This is the roll control surface of a model glider's left wing. Positions are x out from the aircraft's centreline, y aft from the nose and z up.

- The wing's cut-out runs from x 308.5 to 531.5, and its rear face is at y 427.5. The wing there is about 9 mm thick, with its underside near z 100.
- The surface continues the wing's section to a trailing edge at y 469 (x 310), 465 (x 420) and 462 (x 530).
- It turns by ±20° about a line at y 428, z 104.8.
- Three pinned hinges stand at x 330, 408 and 505. Each leaf is 12 wide, 11 deep and 0.8 thick, with a 2.2 mm barrel.
- A control horn is centred at x 388, 15.5 mm behind the hinge line. Its foot and its backplate are 12 x 16 x 1.5 mm, with 5 mm between them. Two 2.2 mm pins and two 4.4 mm bosses cross that gap on a 7 x 11 mm pattern.
- The horn is pushed with up to 22 N, 19.4 mm below the hinge line.
- 10,000 a year; outdoor use.

A light surface that continues a wing section suits moulded EPO foam, which also forms the notches, recesses and holes in the same shot.

The piece is 220 mm long, which leaves 1.5 mm free at each end, and it starts 1 mm behind the wing. Its nose has a flat land 2.4 mm high at the hinge line. Above and below that it slopes back at 28°, so it clears the wing at 20° of travel. The trailing edge is 3.2 mm thick so that the foam fills.

Three slots, 12.2 wide and 1 mm high, reach 11.5 mm behind the hinge line and take the hinge leaves at about mid-thickness. Notches clear their barrels. Above the slots' aft ends only 2.2 to 2.4 mm of foam is left, up to 1 mm less than the 3.2 mm that fills. The slots are therefore left out of the mould and cut into the solid foam afterwards. The model below follows that order: it moulds the piece with its notches, then cuts the slots. The horn's foot and its backplate sit in shallow recesses with 5 mm of foam between them. Four holes pass the pins and bosses, so the 22 N push is spread over two plates and not left to glue.

The part in CadQuery (millimetres):

```python
"""Port aileron."""

import math
import cadquery as cq

FIT = 0.1  # glue line, and play of an insert in its pocket
ROOT_X, ROOT_Z, DIHEDRAL, TIP_X, TIP_R = 12, 97, 0.46, 510, 400  # the flat underside rises by the dihedral, then curls up from TIP_X
WING = [  # without a datum: that is the underside
    (-ROOT_X, 278, 480, 23),
    (ROOT_X, 278, 480, 23),
    (160, 279, 475, 22),
    (310, 281, 469, 20.5),
    (420, 287, 465, 19),
    (530, 303, 462, 17),
    (570, 315, 464, 15.5),
    (600, 329, 469, 14),
    (645, 363, 484, 11),
    (675, 398, 499, 8),
    (692, 436, 504, 5.5),
    (700, 474, 498, 3.5),
]
TRAILING_EDGE = 3.2  # the thinnest foam that fills
FLAT_FOIL = [(0, 0.2, 0.2), (0.012, 0.42, 0.015), (0.05, 0.65, -0.06), (0.12, 0.86, -0.07), (0.21, 0.97, -0.07), (0.32, 1, -0.07), (0.45, 0.93, -0.07), (0.6, 0.73, -0.07),
             (0.75, 0.46, -0.07), (0.88, 0.22, -0.07), (1, 0, -0.07)]  # the wing is cut flat at 0
GAP = 1
BEVEL = 28
HINGE_LAND = 1.2
LEAF = (12, 11, 0.8)
KNUCKLE_ROOM = 1.5
HINGE_SLOT_L = LEAF[1] + 0.5
HORN_BASE = (12, 16, 1.5)
HORN_Y = 15.5
HORN_T = 2.3
HORN_PINS = (7, 11)
HORN_PIN_D = 2.2
HORN_BOSS_D = 4.4
SANDWICH = 5
HORN_SCREWS = [(-k * HORN_PINS[0] / 2, k * HORN_PINS[1] / 2) for k in (1, -1)]

AILERON_X, AILERON_L, AILERON_HORN_X = 420, 220, 388
HINGE_Y, HINGE_Z = 428, 104.8
HORN_SEAT = 4.4
LEAVES = [(-90, 0), (-12, 0), (85, 0)]


def faired(rows, count):
    """Rows at even steps, on curves that pass through the given ones and never overshoot them."""
    pairs = list(zip(rows, rows[1:]))
    steps = [math.hypot(b[0] - a[0], max(abs(v - u) for u, v in zip(a[1:], b[1:]))) for a, b in pairs]
    rates = [[(v - u) / h for u, v in zip(a, b)] for (a, b), h in zip(pairs, steps)]
    slopes = [rates[0], *([2 * p * q / (p + q) if p * q > 0 else 0 for p, q in zip(a, b)] for a, b in zip(rates, rates[1:])), rates[-1]]
    out = []
    for i in range(count):
        s, k = i * sum(steps) / (count - 1), 0
        while k < len(steps) - 1 and s > steps[k]:
            s, k = s - steps[k], k + 1
        t, h = s / steps[k], steps[k]
        out.append([(1 + 2 * t) * (1 - t) ** 2 * a + t * (1 - t) ** 2 * h * p + t * t * (3 - 2 * t) * b + t * t * (t - 1) * h * q
                    for a, b, p, q in zip(rows[k], rows[k + 1], slopes[k], slopes[k + 1])])
    return out


def foil(station, lead, trail, datum, thickness):
    """A wing section at its station: one spline round the nose, and a blunt trailing edge."""
    chord = trail - lead
    top, under = [], []
    for u, high, low in FLAT_FOIL:
        blunt = TRAILING_EDGE * max(0, (u - 0.32) / 0.68) ** 1.5
        top.append(cq.Vector(station, lead + u * chord, datum + high * thickness + blunt))
        under.append(cq.Vector(station, lead + u * chord, datum + low * thickness))
    run = [u + 0.25 * math.sqrt(u) for u, _, _ in FLAT_FOIL]
    curve = cq.Edge.makeSpline(top[:0:-1] + under, parameters=[-r for r in run[:0:-1]] + run)
    return cq.Wire.assembleEdges([curve, cq.Edge.makeLine(curve.endPoint(), curve.startPoint())])


def underside(x):
    """The height of the wing's flat underside."""
    lean = math.radians(DIHEDRAL)
    line = ROOT_Z + (min(max(x, ROOT_X), TIP_X) - ROOT_X) * math.tan(lean)
    return line + TIP_R * math.cos(lean) - math.sqrt(TIP_R ** 2 - (max(x - TIP_X, 0) + TIP_R * math.sin(lean)) ** 2)


def over_underside():
    """All that lies above the wing's underside."""
    end = WING[-1][0] + 10
    corners = [(end, underside(end)), (end, 200), (-30, 200), *((x, underside(x)) for x in (-30, ROOT_X, TIP_X))]
    middle = (TIP_X + end) / 2
    return (
        cq.Workplane("XZ")
        .polyline(corners)
        .threePointArc((middle, underside(middle)), (end, underside(end)))
        .close()
        .extrude(-600)
    )


def wing_skin():
    sections = [foil(x, lead, trail, underside(x), thickness) for x, lead, trail, thickness in faired(WING, 36)]
    return cq.Workplane(obj=cq.Solid.makeLoft(sections)).intersect(over_underside())


def surface_blank():
    """A control surface, bevelled above and below its hinge so that it can swing."""
    upper = [(GAP / 2, HINGE_LAND), (GAP / 2 + 20 * math.tan(math.radians(BEVEL)), HINGE_LAND + 20), (80, HINGE_LAND + 20)]
    nose = [*((y, -z) for y, z in upper), *upper[::-1]]
    bar = (
        cq.Workplane("YZ", origin=(AILERON_X - AILERON_L / 2, HINGE_Y, HINGE_Z))
        .polyline(nose)
        .close()
        .extrude(AILERON_L)
    )
    knuckle_notches = (
        cq.Workplane("XY", origin=(AILERON_X, HINGE_Y, HINGE_Z))
        .pushPoints(LEAVES)
        .box(LEAF[0] + 2 * FIT, KNUCKLE_ROOM, 20, centered=(True, False, True))
    )
    backplate_recess = (
        cq.Workplane("XY", origin=(AILERON_HORN_X, HINGE_Y + HORN_Y, HINGE_Z - HORN_SEAT + SANDWICH))
        .rect(HORN_BASE[0] + 2 * FIT, HORN_BASE[1] + 2 * FIT)
        .extrude(8)
    )
    return wing_skin().intersect(bar).cut(knuckle_notches).cut(backplate_recess)


def horn_pockets():
    """The horn's seat, room for its blade, and its four holes."""
    return (
        cq.Workplane("XY", origin=(AILERON_HORN_X, HINGE_Y + HORN_Y, HINGE_Z - HORN_SEAT))
        .rect(HORN_BASE[0] + 2 * FIT, HORN_BASE[1] + 2 * FIT)
        .extrude(-5)
        .moveTo(0, -HORN_Y / 2)
        .rect(HORN_T + 2 * FIT, HORN_Y)
        .extrude(-5)
        .rarray(*HORN_PINS, 2, 2)
        .circle(HORN_PIN_D / 2)
        .extrude(SANDWICH)
        .pushPoints(HORN_SCREWS)
        .circle((HORN_BOSS_D + FIT) / 2)
        .extrude(SANDWICH)
    )


moulded = surface_blank().cut(horn_pockets())

# The hinge slots are cut after moulding: the foam above them is thinner than what fills
hinge_slots = (
    cq.Workplane("XY", origin=(AILERON_X, HINGE_Y, HINGE_Z))
    .pushPoints(LEAVES)
    .box(LEAF[0] + 2 * FIT, HINGE_SLOT_L, LEAF[2] + 2 * FIT, centered=(True, False, True))
)

result = moulded.cut(hinge_slots)
```
